Turning body of a robot arm with 165 kg of payload, between foot and shoulder. Origin: foot axis, at the joint face on the foot's reducer; z up, x toward the shoulder.

- Foot reducer below: 420 mm pilot, 24 M12 on 455 mm.
- Foot motor, shaft down: flange at y = −165, z = 135; 114.3 mm pilot, four M12 on 200 mm. Its pinion's teeth, 149 mm below the flange, are pushed sideways with 2.3 kN.
- Shoulder axis: parallel to y, at x = 312, z = 340. Reducer flange at y = 25 (340 mm pilot, 24 M12 on 368 mm); motor flange at y = −130.
- Spring balancer, 324 mm wide, swings about x = −305, z = 296, centred on y = 150. It pulls toward the shoulder with up to 22.5 kN.
- A 120 mm cable tube rises on the foot axis, through a 140 mm lip seal. Round it the gear that the pinion drives runs in a ball bearing, 175 mm across.
- Overtravel stops: the foot's hangs under the deck's nose by six M16, 322 mm from the axis, and takes about 79 kN in a crash. The shoulder's stands on the nose, held by four M20 from below.
- Peak torques: 9.8 kN m at the foot, 17 kN m at the shoulder.
- Coolant mist; 200 a year.

Two reducers, two motors and a balancer meet here at right angles, and their seats must stay true to each other. A weldment would need many thick plates and the same machining, so I cast it in ductile iron. Printed sand moulds need no draft and form the hollow shoulder drum directly. Milled faces carry 3 mm of stock, the underside of the nose only 2 mm.

A 32 mm deck, 27 mm thick over the reducer's mouth, closes the foot reducer. Two upright walls, 30 and 34 mm thick, run from it to the balancer's ears, so each wall takes its ear's load edgewise. The ears stand 330 mm apart, 3 mm clear on each side. Each takes 11.3 kN on a pin seat 68 mm across and 39 mm long: 4 MPa on average. The balancer's bearings pull on the pins 37 mm inside the middle of these seats, which brings the seats' inner edges to 28 MPa: still little for ductile iron.

The pinion would bend the motor's shaft. A needle bearing seat 49 mm from the middle of its teeth takes that push, and is bored in one set-up with the motor's pilot.

The part in CadQuery (millimetres):

```python
"""Turret. Its z counts from the robot's seat, 330 below the joint face on the foot's reducer. J1, J2 and J3 are foot, shoulder and elbow."""

import math
import cadquery as cq

SHOULDER_X, SHOULDER_Z = 312, 670
TRUNNION_X, TRUNNION_Z, CAN_Y = -305, 626, 150
STOCK = 3                                    # left on castings for machining
PITCH = {6: 1, 8: 1.25, 10: 1.5, 12: 1.75, 16: 2}
CLEARANCE = {20: 22}
LEAD = 0.8                                   # lead-in at the mouth of a seat
CENTRE = [(0, 0)]


def facing(way, x=0.0, y=0.0, z=0.0):
    """The plane through a point that looks along an axis. Its x is X, or Y if it looks along X."""
    normal = [0, 0, 0]
    normal["XYZ".index(way[1])] = 1 if way[0] == "+" else -1
    return cq.Plane((x, y, z), (0, 1, 0) if way[1] == "X" else (1, 0, 0), tuple(normal))


def shifted(plane, x, y, z=0):
    return cq.Plane(plane.toWorldCoords((x, y, z)), plane.xDir, plane.zDir)


def polar(radius, angle):
    return radius * math.cos(math.radians(angle)), radius * math.sin(math.radians(angle))


def ring(d, count, start=0.0):
    return [polar(d / 2, start + 360 * k / count) for k in range(count)]


def grid(xs, ys):
    return [(x, y) for x in xs for y in ys]


def both(size):
    return -size, size


def oblong(x0, x1, y0, y1, r=0):
    return [(x0, y0, r), (x1, y0, r), (x1, y1, r), (x0, y1, r)]


def rounded(corners):
    """Runs (start, middle, end) at the corners (x, y, radius) of an outline; middle is None where it is sharp."""
    runs = []
    for before, here, after in zip([corners[-1], *corners], corners, [*corners[1:], corners[0]]):
        at, r = cq.Vector(*here[:2]), here[2] if len(here) > 2 else 0
        if not r:
            runs.append((at, None, at))
            continue
        a, b = (cq.Vector(*before[:2]) - at).normalized(), (cq.Vector(*after[:2]) - at).normalized()
        half = math.acos(a.dot(b)) / 2
        reach = r / math.tan(half)
        runs.append((at + a * reach, at + (a + b).normalized() * (r / math.sin(half) - r), at + b * reach))
    return runs


def band(circles):
    """Runs of a band drawn anticlockwise round circles (x, y, radius); a negative radius is a hollow."""
    circles = [(cq.Vector(x, y), r) for x, y, r in circles]
    leaves = [math.degrees(math.atan2((q - p).y, (q - p).x) - math.acos((r - s) / (q - p).Length))
              for (p, r), (q, s) in zip(circles, [*circles[1:], circles[0]])]
    runs = []
    for (p, r), a, b in zip(circles, [leaves[-1], *leaves], leaves):
        turn = (b - a) % 360 if r > 0 else -((a - b) % 360)
        runs.append(tuple(p + cq.Vector(*polar(r, a + turn * f)) for f in (0, 0.5, 1)))
    return runs


def sketch(runs, plane):
    at = runs[0][0]
    outline = cq.Workplane(plane).moveTo(at.x, at.y)
    for start, middle, end in runs:
        if (start - at).Length > 1e-6:
            outline = outline.lineTo(start.x, start.y)
        if middle is not None:
            outline = outline.threePointArc(middle, end)
        at = end
    return outline.close()


def pad(runs, plane, z0, z1, edge=0):
    """Extrudes an outline from z0 to z1 of a plane; edge rounds both rims, or (near, far)."""
    feature = sketch(runs, shifted(plane, 0, 0, z0)).extrude(z1 - z0)
    for far, r in zip((False, True), edge if isinstance(edge, tuple) else (edge, edge)):
        if r:
            feature = feature.edges(cq.selectors.DirectionMinMaxSelector(plane.zDir, far)).fillet(r)
    return feature


def block(x0, x1, y0, y1, z0, z1, r=0, edge=0):
    return pad(rounded(oblong(x0, x1, y0, y1, r)), cq.Plane.XY(), z0, z1, edge)


def spin(profile, plane=cq.Plane.XY()):
    """Revolves corners (radius, z, rounding) about a plane's z."""
    section = cq.Plane(plane.origin, plane.xDir, plane.yDir * -1)
    return sketch(rounded(profile), section).revolve(360, (0, 0, 0), (0, 1, 0))


def barrel(d, z0, z1, plane=cq.Plane.XY()):
    return cq.Workplane(plane).workplane(offset=z0).circle(d / 2).extrude(z1 - z0)


def holes(plane, spots, d, depth):
    return cq.Workplane(plane).workplane(offset=0.5).pushPoints(spots).circle(d / 2).extrude(-depth - 0.5)


def tapped(plane, spots, m, thread, through=False):
    if through:
        return holes(plane, spots, m, thread)
    drill = round(m - PITCH[m] + (0.05 if m == 8 else -0.05 if m == 12 else 0), 2)
    return holes(plane, spots, drill, thread + 3 * PITCH[m]).union(holes(plane, spots, m, thread))


def seat(plane, d, depth, start=0, fit=True):
    r, top = d / 2, -start
    mouth = [(r, top - LEAD), (r + LEAD, top), (r + LEAD, top + 0.5), (r, top + 0.5)] if fit else []
    return spin([(0, -depth), (r, -depth), *mouth, (r, top + 2 * STOCK), (0, top + 2 * STOCK)], plane)


def flat(plane, width, height, depth=0):
    outline = oblong(*both(width / 2), *both(height / 2), 10 if depth else 0)
    return pad(rounded(outline), plane, -depth, 2 * STOCK)


BEARINGS = {"6828": (140, 175, 18), "RNA4910": (58, 72, 22)}


def housing(size):
    """The bore that holds a bearing's outer ring: the middle of N7."""
    d = BEARINGS[size][1]
    return d - (0.02 if d < 70 else 0.03)


CLAMP_SPAN = 52
CLAMP_GRIP = 10


def clamp_holes(plane):
    return tapped(plane, grid([0], both(CLAMP_SPAN / 2)), 6, CLAMP_GRIP + 3)


MAIN_MOTOR = {"circle": 200, "pilot": 114.3}
INPUT_SEAL = (60, 80, 10)                    # FKM, for 12.4 m/s on the inputs of J1 to J3; their hardened lands have cones that open its lip
MOTOR_PAD = 89


def motor_seat(name, plane, drain):
    """The pad of a main motor: face, pilot, lip seal and screws. What passes the seal runs out by a tell-tale hole toward drain, before it reaches the motor."""
    mouth = plane.toWorldCoords((0, 0, -7)) + cq.Vector(*drain) * MOTOR_PAD
    return {f"{name} motor face": flat(plane, 190, 190),
            f"{name} motor pilot": seat(plane, MAIN_MOTOR["pilot"], 11),
            f"{name} seal seat": seat(plane, INPUT_SEAL[1], 27, 11),
            f"{name} seal drain": holes(cq.Plane(mouth, (1, 0, 0), drain), CENTRE, 5, MOTOR_PAD - 55),
            f"{name} motor screws": tapped(plane, ring(MAIN_MOTOR["circle"], 4, 45), 12, 24)}


def motor_core(plane, depth):
    """The cast hollow behind such a pad."""
    r = MAIN_MOTOR["pilot"] / 2 - STOCK
    return spin([(0, 4), (r, 4), (r, -5), (35, -5), (35, -depth), (0, -depth)], plane)


J1_REDUCER = {"flange": 490, "body": 420, "back": 145, "circle": 455, "count": 24, "screw": 12}
J2_REDUCER = {"flange": 395, "body": 340, "height": 155, "back": 55, "circle": 368, "count": 24, "screw": 12}
PILOT = 15


def case_seat(name, plane, unit, thread, pilot=PILOT + 1):
    spots = ring(unit["circle"], unit["count"], 180 / unit["count"])
    return {f"{name} case face": seat(plane, unit["flange"] + 24, 0, fit=False),
            f"{name} case pilot": seat(plane, unit["body"], pilot),
            f"{name} case screws": tapped(plane, spots, unit["screw"], thread)}


MOTOR_GAP = 55                               # from a main reducer's tail to its motor's flange


def side(runs, y0, y1, edge=0):
    """Extrudes a side outline (x, z) from y0 to y1; edge may be (left rim, right rim)."""
    return pad(runs, cq.Plane.XZ(), -y1, -y0, edge)


BASE_TOP = 185
STOP_RADIUS = 322
STOP_ANGLE = -8
TURRET_Z, TURRET_DECK = BASE_TOP + J1_REDUCER["back"], 366
J1_PINION, CENTRE_GEAR = {"module": 2.5, "teeth": 20}, {"module": 2.5, "teeth": 112}
J1_MOTOR_Y = -J1_PINION["module"] * (J1_PINION["teeth"] + CENTRE_GEAR["teeth"]) / 2
J1_MOTOR_Z = 465
J1_BEARING_DEPTH = 111
TUBE_SEAL = (120, 140, 12)                   # it opens toward the grease; its land on the tube is plunge-ground, and runs on 8 past the lip
J2_OUTPUT_Y = 80
J2_PLANE = facing("+Y", SHOULDER_X, J2_OUTPUT_Y, SHOULDER_Z)
J1_MOTOR_PAD = facing("+Z", 0, J1_MOTOR_Y, J1_MOTOR_Z)
J2_MOTOR_PAD = facing("-Y", SHOULDER_X, J2_OUTPUT_Y - J2_REDUCER["height"] - MOTOR_GAP, SHOULDER_Z)
EAR_IN = 165
EAR_OUT = 212
CAP_BORE = 68
EARS = [facing(way, TRUNNION_X, CAN_Y + s * EAR_OUT, TRUNNION_Z) for way, s in (("+Y", 1), ("-Y", -1))]
WALL_Y = 356
NOSE_UNDER, NOSE_TOP = TURRET_Z + 6, TURRET_DECK + 14
DOG_GAP = 27
DOG_SEAT = cq.Plane((*polar(STOP_RADIUS, STOP_ANGLE), NOSE_UNDER), (*polar(1, 90 + STOP_ANGLE), 0), (0, 0, -1))
ANGLE_SCREWS = grid((-45, 0, 45), [31])
J2_BLOCK_Y = (68, 138)
J2_BLOCK_SCREWS = grid((41, 73), (19, 52))
SEAL_PLANE = facing("+Z", z=372)
SEAL_SCREWS = ring(154, 6)
SLEEVE_AT = cq.Plane((135, 278, 388), (*polar(1, 35), 0), (0, 0, 1))
BRANCH_AT = cq.Plane((138, -160, 398), (*polar(1, -70), 0), (0, 0, 1))
TRANSPORT_PLANE = facing("-X", -232, 186, 367)
GUARD_PLANE, GUARD_SCREWS = facing("+Y", 105, WALL_Y + 6, 420), grid((-42, -8), [0])
_bearing_top = J1_BEARING_DEPTH - BEARINGS["RNA4910"][2] - 1
TURRET_CUTS = {"deck fixture holes": holes(facing("+Z", z=TURRET_DECK), [(-120, 262), (255, 175), (60, 280)], 8.5, TURRET_DECK - TURRET_Z),
               "wall fixture holes": holes(facing("-Y", 0, -45, 0), [(-170, 610), (-60, 680), (40, 610), (60, 720)], 8.5, 30),
               **case_seat("J1", facing("-Z", z=TURRET_Z), J1_REDUCER, 23, 8),
               "gear bearing seat": seat(facing("-Z", z=TURRET_Z), housing("6828"), 23, 9),
               "tube seal seat": seat(facing("-Z", z=TURRET_Z), TUBE_SEAL[1], TURRET_DECK - TURRET_Z, 23),
               "pinion bearing way": seat(J1_MOTOR_PAD, 75, _bearing_top, 27, False),
               "pinion bearing seat": seat(J1_MOTOR_PAD, housing("RNA4910"), J1_BEARING_DEPTH, _bearing_top),
               **motor_seat("J1", J1_MOTOR_PAD, (0, -1, 0)),
               **case_seat("J2", shifted(J2_PLANE, 0, 0, -J2_REDUCER["back"]), J2_REDUCER, 24),
               **motor_seat("J2", J2_MOTOR_PAD, (0, 0, -1)),
               **{f"{name} ear face": seat(ear, 130, 0, fit=False) for name, ear in zip(("left", "right"), EARS)},
               **{f"{name} ear bore": seat(ear, CAP_BORE, EAR_OUT - EAR_IN + 0.5) for name, ear in zip(("left", "right"), EARS)},
               "upper tooling bosses": flat(facing("-Y", SHOULDER_X, -77, SHOULDER_Z + 198), 128, 28, 31),
               "side tooling bosses": flat(facing("-Y", 0, -276, J1_MOTOR_Z - 15), 160, 36, 21),
               "J2 vent plug": tapped(facing("-Y", SHOULDER_X, -108, SHOULDER_Z + 101), CENTRE, 10, 29, True),
               "nose": flat(facing("-Z", 356, -5, TURRET_Z + 4), 235, 340, NOSE_UNDER - TURRET_Z - 4),
               "stop block seat": flat(facing("+Z", 374, 104, NOSE_TOP), 84, 76),
               "stop block screws": holes(facing("-Z", SHOULDER_X, J2_BLOCK_Y[1], NOSE_UNDER), J2_BLOCK_SCREWS, CLEARANCE[20], NOSE_TOP - NOSE_UNDER),
               "angle screws": tapped(DOG_SEAT, [(x, s * (y + DOG_GAP / 2)) for x, y in ANGLE_SCREWS for s in both(1)], 16, 24),
               "cable seal screws": tapped(SEAL_PLANE, SEAL_SCREWS, 6, 9),
               "transport holes": tapped(TRANSPORT_PLANE, grid([0], both(17)), 12, 18),
               "sleeve clamp": clamp_holes(SLEEVE_AT),
               "branch clamp": clamp_holes(BRANCH_AT),
               "guard screws": tapped(GUARD_PLANE, GUARD_SCREWS, 8, 16),
               "grease plugs": tapped(facing("+Z", z=TURRET_DECK), [(-130, -110), (150, 105)], 10, 28, True)}


def turret_casting():
    drum, trunnion = facing("+Y", SHOULDER_X, 0, SHOULDER_Z), facing("+Y", TRUNNION_X, CAN_Y, TRUNNION_Z)
    face, under = J2_OUTPUT_Y - J2_REDUCER["back"] + STOCK, TURRET_Z + 4
    wall = (
        side(rounded([(-262, 345), (430, 345), (440, 520), (300, 862), (150, 800, 200), (TRUNNION_X - 15, TRUNNION_Z + 45), (TRUNNION_X - 45, TRUNNION_Z - 15), (-262, 430, 80)]), -45, -15, 6)
        .cut(side(rounded([(-105, 330), (150, 330), (150, 560, 70), (-105, 560, 70)]), -60, 0))
    )
    rim = (
        spin([(259, 345), (274, 345), (274, 408, 6), (259, 408, 6)])
        .intersect(block(-300, -60, -300, 215, 300, 450))
    )
    deck = [(0, 0, 276), (410, -60, 40), (385, 115, 40), (120, WALL_Y - 22, 20), (-210, WALL_Y - 18, 16), (-276, 196, -50)]
    casting = (
        pad(band(deck), cq.Plane.XY(), under, TURRET_DECK, 6)
        .union(barrel(J1_REDUCER["flange"] + 6, TURRET_Z - STOCK, 345))
        .union(wall)
        .union(rim)
        .union(side(rounded([(-229, under + 2, 12), (126, under + 2, 12), (126, 452, 12), (-88, 478, 40), (TRUNNION_X + 30, TRUNNION_Z + 38), (TRUNNION_X - 42, TRUNNION_Z - 26), (-229, 425, 40)]),
                    WALL_Y - 34, WALL_Y, 7))
        .union(pad(rounded([(165, 350), (330, 350), (330, 560), (296, 474, 60), (230, 418, 60), (165, 404)]), facing("+X"), -224, -200, 5))
    )
    for x0, x1, z0, z1 in ((52, 118, 345, 380), (-215, -125, 345, 380), (-212, -178, 435, 515), (-155, 118, 402, 445)):
        casting = casting.union(side(rounded(oblong(x0, x1, z0, z1, 8)), WALL_Y - 10, WALL_Y + 6, (3, 0)))
    for s in both(1):
        casting = casting.union(spin([(0, s * EAR_IN), (56, s * EAR_IN, 4), (56, s * (EAR_OUT + STOCK), 6), (0, s * (EAR_OUT + STOCK))], trunnion))
    casting = (
        casting
        .union(spin([(0, face), (203, face), (203, -14, 8), (184, -22, 8), (182, -84, 30), (110, -108), (0, -108)], drum))
        .union(block(185, 436, -72, 18, 350, 560, 22))
        .cut(side(rounded(oblong(210, 411, 372, 470, 15)), -80, -10, (6, 0)))
    )
    for motor in (J1_MOTOR_PAD, J2_MOTOR_PAD):
        casting = casting.union(pad(rounded(oblong(*both(MOTOR_PAD), *both(MOTOR_PAD), 14)), motor, -36, STOCK, (5, 0)))
    casting = casting.union(barrel(120, -110, -30, J1_MOTOR_PAD))
    for s in both(1):                                # it lies on these tooling bosses; the last set-up mills them off
        casting = (
            casting
            .union(spin([(0, -30), (15, -30), (12, 0, 2), (0, 0)], facing("-Y", s * 58, -276, J1_MOTOR_Z - 15)))
            .union(spin([(0, -40), (15, -40), (12, 0, 2), (0, 0)], facing("+Z", SHOULDER_X + s * 38, -62, SHOULDER_Z + 203)))
        )
    return (
        casting
        .union(spin([(0, 360), (100, 360), (95, SEAL_PLANE.origin.z, 2), (0, SEAL_PLANE.origin.z)]))
        .union(block(235, 428, -20, 58, 350, 405, 16, (0, 8)))
        .union(block(334, 413, 50, 139, 350, NOSE_TOP + STOCK, 6))
        .union(block(240, 384, -116, -60, 350, 380, 16, (0, 6)))
        .union(pad(rounded(oblong(-17, 17, -31, 35, 6)), TRANSPORT_PLANE, -20, 0, (0, 2)))
        .union(pad(rounded(oblong(-22, 22, -40, 40, 10)), SLEEVE_AT, -35, 0, (0, 3)))
        .union(pad(rounded(oblong(-20, 20, -38, 38, 10)), BRANCH_AT, -55, 0, (0, 3)))
        .cut(barrel(J1_REDUCER["body"] - 2 * STOCK, 300, TURRET_Z + 9))
        .cut(barrel(128, 300, 380))
        .cut(spin([(0, face), (J2_REDUCER["body"] / 2 - STOCK, face), (J2_REDUCER["body"] / 2 - STOCK, -79, 4), (0, -79)], drum))
        .cut(motor_core(J1_MOTOR_PAD, _bearing_top - STOCK))
        .cut(barrel(65, -140, -60, J1_MOTOR_PAD))
        .cut(motor_core(J2_MOTOR_PAD, 60))
        .cut(barrel(56, *both(250), trunnion))
    )


piece = turret_casting()
for cut in TURRET_CUTS.values():
    piece = piece.cut(cut)

result = piece
```
